- Curved door leaf of a delivery robot's lower compartment; one tool must serve left and right.
- Datum: floor under the drive axle's middle; x right, y aft, mm. Right leaf described.
- Outside face: radius 330 about (0, 75), then 140 about (75, −99.6).
- Neighbours: the other leaf at x 0; side skin edge at (211.1, −132.5); rim below, z 281; rail above, z 596.5.
- Turns 100° outward about (198, −112), and must pass the skin's edge.
- Hinge tabs face 36° right of straight ahead. Screws, 3.5 thread-forming with 9 mm reach, at z 307.5 and 569.5: 241 out from the datum axis at 30 and 50 across toward the hinge; 217 out at 103 across the other way.
- A 2 mm trim, 26 wide in side view, lies along the hinge edge.
- Load: 9 N at the free edge. Wiped clean.
- 2,000 a year, two per robot.

Turning the leaf over makes a right one into a left one, provided that it is symmetrical about mid-height. The hinge screws already are, so one ABS mould serves both sides.

The mould opens along the 36° line that the tabs face. The curved wall then leans roughly 40° from square at either end, so nothing is undercut. Six bosses point the same way, with 2.9 mm pilot holes.

The wall is 3.5 mm; the trim's rebate takes 1.5 and leaves 2. The trim stands 0.5 mm proud.

The gaps are 1.5 mm between the leaves, 2 at the side skin, 2 below and 2.5 above. The skin's edge lies 24.3 mm from the pivot, so the back of the hinge edge is bevelled to a radius of 25.7 about it, and passes with 1.4 mm to spare.

The model, in CadQuery:

```python
"""Lower leaf, the right one. z = 0 is its lower edge, 283 above the floor; x and y are the brief's."""

from math import asin, cos, degrees, radians, sin, sqrt, tan
import cadquery as cq

PILOT, BOSS_D = 2.9, 7.5  # bosses for 3.5 mm thread-forming screws
LENGTH, WIDTH = 510, 430
BOW_R, NOSE_R, TAIL_R = 330, 140, 70
SIDE_X, END_Y = WIDTH / 2, LENGTH / 2
BOW_Y, NOSE_X = BOW_R - END_Y, SIDE_X - NOSE_R
BOW_ANGLE = degrees(asin(NOSE_X / (BOW_R - NOSE_R)))
NOSE_Y = BOW_Y - (BOW_R - NOSE_R) * cos(radians(BOW_ANGLE))
TAIL_X, TAIL_Y = SIDE_X - TAIL_R, END_Y - TAIL_R
FAR = 300  # reaches past every cover
THICK_WALL = 3.5
DRAFT = 0.6  # degrees; the bosses and their pilot holes taper by this
TRIM_W = 26
TRIM_SUNK = 1.5
TIER = 320
JAMB_Y = -132.5
DOOR_GAP, CENTRE_GAP = 2, 1.5
LOWER_DOOR = (283, 594)
DOOR_HEADING = 36  # the way a leaf faces, from straight ahead
JAMB_CLEAR = 1.4  # the back of a leaf's edge is bevelled to pass the jamb, the side skin's edge, by this
HINGE_X = 198
HINGE_Y = -112
LOW_ARM_Z, HIGH_ARM_Z = 289.5, 587.5  # the outer faces of the two hinge arms that carry the tabs
TABS = [(241, {30: 16.5, 50: 11}), (217, {-103: 13})]  # face along the leaf's heading; holes across it, with each pilot's depth
TAB_HOLE_Z = 18


def polar(r, angle):
    return cq.Vector(r * cos(radians(angle)), r * sin(radians(angle)))


def facing(heading, z=0):
    """An upright plane that looks outward, turned by heading from straight ahead toward the right."""
    return cq.Plane(origin=(0, 0, z), xDir=polar(1, heading), normal=polar(1, heading - 90))


def skin(inset, z0, z1):
    """The right half of the body between two heights, its footprint moved inward by inset."""
    bow, nose, tail = cq.Vector(0, BOW_Y), cq.Vector(NOSE_X, NOSE_Y), cq.Vector(TAIL_X, TAIL_Y)
    bow_r, nose_r, tail_r = BOW_R - inset, NOSE_R - inset, TAIL_R - inset
    return (
        cq.Workplane("XY", origin=(0, 0, z0))
        .moveTo(0, BOW_Y - bow_r)
        .threePointArc(bow + polar(bow_r, 270 + BOW_ANGLE / 2), nose + polar(nose_r, 270 + BOW_ANGLE))
        .threePointArc(nose + polar(nose_r, 315 + BOW_ANGLE / 2), nose + polar(nose_r, 0))
        .lineTo(SIDE_X - inset, TAIL_Y)
        .threePointArc(tail + polar(tail_r, 45), tail + polar(tail_r, 90))
        .lineTo(0, END_Y - inset)
        .close()
        .extrude(z1 - z0)
    )


def band(outer, inner, z0, z1):
    """A layer of the skin between two insets."""
    return skin(outer, z0, z1).cut(skin(inner, z0, z1))


def peg(at, way, d, length, draft):
    """A round body that starts at diameter d and widens by draft."""
    return cq.Solid.makeCone(d / 2, d / 2 + length * tan(radians(draft)), length, at, way)


LEAF = facing(DOOR_HEADING)
TAB_Z = (LOW_ARM_Z + TAB_HOLE_Z, HIGH_ARM_Z - TAB_HOLE_Z)


def jamb_sweep():
    """The room about the hinge that a right leaf keeps free for the jamb's corner."""
    corner = cq.Vector(NOSE_X + sqrt(NOSE_R**2 - (JAMB_Y - NOSE_Y) ** 2), JAMB_Y)
    r = (corner - cq.Vector(HINGE_X, HINGE_Y)).Length + JAMB_CLEAR
    return cq.Workplane("XY", origin=(HINGE_X, HINGE_Y, -1)).circle(r).extrude(TIER + 1)


def leaf_region():
    """A right leaf's outline, about its own lower edge."""
    z0, z1 = LOWER_DOOR
    x, y = CENTRE_GAP / 2, JAMB_Y - DOOR_GAP
    return (
        cq.Workplane("XY", origin=(x, -FAR, 0))
        .box(FAR - x, y + FAR, z1 - z0, centered=False)
        .cut(jamb_sweep())
    )


def leaf_field():
    """The white field of a leaf inside its silver band."""
    y = JAMB_Y - DOOR_GAP - TRIM_W
    edge = cq.Vector(NOSE_X + sqrt(NOSE_R**2 - (y - NOSE_Y) ** 2), y).dot(LEAF.xDir)
    top = TIER + 40
    return (
        cq.Workplane(LEAF)
        .workplane(offset=150)
        .polyline([(-FAR, -40), (edge, -40), (edge, top), (-FAR, top)])
        .close()
        .extrude(200)
    )


def leaf_rebate():
    return band(-1, TRIM_SUNK, -40, TIER + 40).cut(leaf_field())


rows = [z - LOWER_DOOR[0] for z in TAB_Z]
seats = [(LEAF.toWorldCoords((u, z, face)), depth) for face, holes in TABS for u, depth in holes.items() for z in rows]

part = band(0, THICK_WALL, 0, TIER)
for at, depth in seats:
    boss = (
        cq.Workplane(obj=peg(at, LEAF.zDir, BOSS_D, 25, DRAFT))
        .cut(cq.Workplane(obj=peg(at, LEAF.zDir, PILOT, depth, -DRAFT)))
        .intersect(skin(2, 0, TIER))
    )
    part = part.union(boss)

result = part.intersect(leaf_region()).cut(leaf_rebate())
```
